- Carries a band saw's motor on a sloping shelf and slides on it to tension two V-belts.
- Datum: the shelf's face, square under the shoulder of the motor's shaft. x runs back along the motor, y up the 15° slope towards the driven pulley.
- Motor: 15 kg, IEC 90L feet 11 mm thick, with 10 mm holes at x 56 and 181, y ±70.
- Shelf: M8 threads at (-2, -40), (-2, 100) and (210, 100).
- Travel: 40 mm up the slope to fit belts, 65 mm down as they stretch.
- Two M8 jack screws at x 4 and 204, with axes 10 mm above the shelf, push the plate down the slope. Their bar's face is at y 220.
- The belts pull with about 700 N at x -20, 46° up from the shelf.
- Oil mist and dust; 400 a year.

The plate has to hold the motor, slide 105 mm and stay down while the belts lift it. Their upward share is 700 x sin 46° = 504 N, against 15 kg of motor.

I laser cut it from 12 mm S235, 240 x 275 mm, and powder coat it. The jack screws' axes lie 10 mm up, so they meet a 12 mm edge; an 8 mm plate would catch only their lowest 2 mm. That edge is at y 180, which leaves the 40 mm of travel before it meets the bar.

The motor's screws come from below. Their 9 mm holes are countersunk to 18 mm on the underside, so no head drags on the shelf.

Three slots, 9 x 114 mm, take the shelf's bolts: 105 mm of travel plus the slot's width. Two lie in line at x -2, close to the belts, because that end lifts. The bolts go in from above, so the belts can be tightened with the motor in place.

CAD program (build123d, mm):

```python
"""Motor plate."""

from build123d import *

BACK = (1, 0, 0)
LEFT = (0, 1, 0)
UP = (0, 0, 1)
DOWN = (0, 0, -1)
CUT = Mode.SUBTRACT
CLEAR = {3: 3.4, 4: 4.5, 5: 5.5, 6: 6.6, 8: 9, 10: 11, 12: 13, 16: 17}
MOTOR_A = 140  # foot holes' spacing across the shaft
MOTOR_B = 125  # foot holes' spacing along the shaft
MOTOR_C = 56  # shaft's shoulder to the first foot holes
MOTOR_FEET = [(x, y) for y in (-MOTOR_A / 2, MOTOR_A / 2) for x in (MOTOR_C, MOTOR_C + MOTOR_B)]
MOTOR_PLATE_T, MOTOR_PLATE_X, MOTOR_PLATE_Y, SINK_D = 12, (-16, 224), (-95, 180), 18
BELT_SLACKEN, BELT_TAKE_UP = 40, 65  # the motor's travel each way: its pulley comes 26 nearer for a change of belts, and goes 48 farther, 3 % of their length, as they stretch
MOTOR_SLOTS = [(-2, -40), (-2, 100), (210, 100)]  # two bolts stand under the belts, which lift that end


def at(point, way=UP, spin=0):
    """The place whose z axis points along way; on an upright face its y axis points up."""
    level = Vector(UP).cross(Vector(way))
    return Plane(point, x_dir=level if level.length > 1e-6 else BACK, z_dir=way).location * Rot(0, 0, spin)


def outline(plane, corners):
    """A sketch through corners (u, v) or (u, v, radius)."""
    with BuildSketch(plane) as sketch:
        Polygon(*[corner[:2] for corner in corners], align=None)
        for u, v, radius in (corner for corner in corners if len(corner) == 3 and corner[2]):
            fillet(sketch.vertices().sort_by_distance((u, v, 0))[0], radius)
    return sketch.sketch


def sketch_plane(axis, place):
    return {"X": (Plane.YZ.offset(place), BACK), "Y": (Plane.XZ.offset(-place), LEFT), "Z": (Plane.XY.offset(place), UP)}[axis]


def prism(axis, start, end, corners, mode=Mode.ADD):
    """An outline extruded along X (corners are y, z), Y (x, z) or Z (x, y)."""
    plane, way = sketch_plane(axis, start)
    extrude(outline(plane, corners), amount=end - start, dir=way, mode=mode)


def between(u0, u1, v0, v1, radius=0):
    return [(u0, v0, radius), (u1, v0, radius), (u1, v1, radius), (u0, v1, radius)]


def slots(wide, long, places, depth):
    with BuildSketch(*[Plane(place) for place in places]) as sketch:
        SlotOverall(long, wide)
    extrude(sketch.sketch, amount=depth, mode=CUT)


with BuildPart() as plate:
    prism("Z", 0, MOTOR_PLATE_T, between(*MOTOR_PLATE_X, *MOTOR_PLATE_Y, 4))
    with Locations(*[at((x, y, 0), DOWN) for x, y in MOTOR_FEET]):  # IEC 90L base
        CounterSinkHole(CLEAR[8] / 2, SINK_D / 2, counter_sink_angle=90)
    slots(CLEAR[8], BELT_SLACKEN + BELT_TAKE_UP + CLEAR[8], [at((x, y + (BELT_TAKE_UP - BELT_SLACKEN) / 2, 0), UP, 90) for x, y in MOTOR_SLOTS], MOTOR_PLATE_T)

result = plate.part
```
